- Stiffens the 1.5 mm plate that carries the fan in a ceiling filter unit, so that the fan doesn't resonate at its top speed of 20 Hz.
- Datum: plate underside z = 0, motor axis x = y = 0; y runs across the housing.
- Motor above the plate: 4.6 kg with its wheel; four M6 threads on a 90 mm circle, at 45° to the axes. Its 44 mm boss reaches 20.5 mm below the plate, and an 8 mm cable leaves the boss toward -y and must be secured.
- Bearers at the long walls: M5 threads at x = ±32, y = ±254. The fan is shifted up to 0.8 mm each way to centre it before tightening.
- Air returns under the plate from both ends in x and meets at x = 0.
- Room: 46 mm below the plate, cable included; the fan comes out through a gap 535 mm wide in y.
- 2,000 a year.

The rib is a beam from bearer to bearer with the motor at mid-span. I fold it from 3 mm aluminium 5052-H32 as a top hat: 100 mm wide against the plate, 34 mm deep, with 20 mm lips. It is 528 mm long and passes the 535 mm gap.

At the boss hole its second moment is about 77,000 mm⁴. On rigid supports 508 mm apart, that gives 48 x 70,000 x 77,000/508³ = 2,000 N/mm, or about 105 Hz under 4.6 kg. The softer bearers and walls can then take their share and still leave a margin over 20 Hz. A flat 3 mm strip, 140 mm wide, would bounce at about 7 Hz.

It runs across the housing at mid-length, where the two air streams meet, so it blocks neither.

The motor's screws pass through rib and plate together, and twelve rivets join the two between motor and bearers. The end holes are 6.6 mm for M5, which gives the 0.8 mm for centring. Two 4 mm holes in one lip take a cable tie.

The model, in OpenSCAD:

```openscad
// Plate rib.

$fn = 96;

RIB_T = 3;
RIVET_HOLE = 3.4;
M6_HOLE = 6.6;
SCREW_Y = 254;
PLATE_W = 528;
RIB_W = 100;
RIB_H = 34;
RIB_LIP = 20;
RIB_ROW = 32;
RIB_RIVETS = [for (sx = [-1, 1], sy = [-1, 1], y = [70, 130, 190]) [sx * RIB_ROW, sy * y]];
RIB_SCREWS = [for (sy = [-1, 1], sx = [-1, 1]) [sx * RIB_ROW, sy * SCREW_Y]];
MOUNT_R = 45;
BOSS_D = 44;
RIB_TIE = [65, -90];
TIE_HOLE = 4;
TIE_PITCH = 10;
MOUNTS = [for (a = [45:90:315]) MOUNT_R * [cos(a), sin(a)]];

web = RIB_W / 2;
lip = RIB_W / 2 + RIB_LIP;
foot = -RIB_H;
eps = 0.1;

// Points of a quarter bend, from angle a to angle b.
function bend(centre, r, a, b, steps = $fn / 4) =
    [for (i = [0:steps]) let (w = a + (b - a) * i / steps) centre + r * [cos(w), sin(w)]];

// Section of a sheet with square bends: web, side walls and outward lips.
module folded(t) {
    top = [web - 2 * t, -2 * t];
    bottom = [web + t, foot + 2 * t];
    half = concat(
        [[0, 0]],
        bend(top, 2 * t, 90, 0),
        bend(bottom, t, 180, 270),
        [[lip, foot + t], [lip, foot]],
        bend(bottom, 2 * t, 270, 180),
        bend(top, t, 0, 90),
        [[0, -t]]
    );
    for (m = [0, 1])
        mirror([m, 0]) polygon(half);
}

// Vertical holes, through every wall.
module holes(points, d = RIVET_HOLE) {
    for (p = points)
        translate([p[0], p[1], foot - eps])
            cylinder(d = d, h = RIB_H + 2 * eps);
}

// The plate has the same holes. The M5 screws at the ends have the play to centre the fan.
module motor_holes() {
    holes([[0, 0]], BOSS_D + 2);
    holes(concat(MOUNTS, RIB_SCREWS), M6_HOLE);
    holes(RIB_RIVETS);
}

difference() {
    rotate([90, 0, 0])
        linear_extrude(height = PLATE_W, center = true)
            folded(RIB_T);
    motor_holes();
    holes([for (s = [-1, 1]) RIB_TIE + [0, s * TIE_PITCH / 2]], TIE_HOLE);
}
```
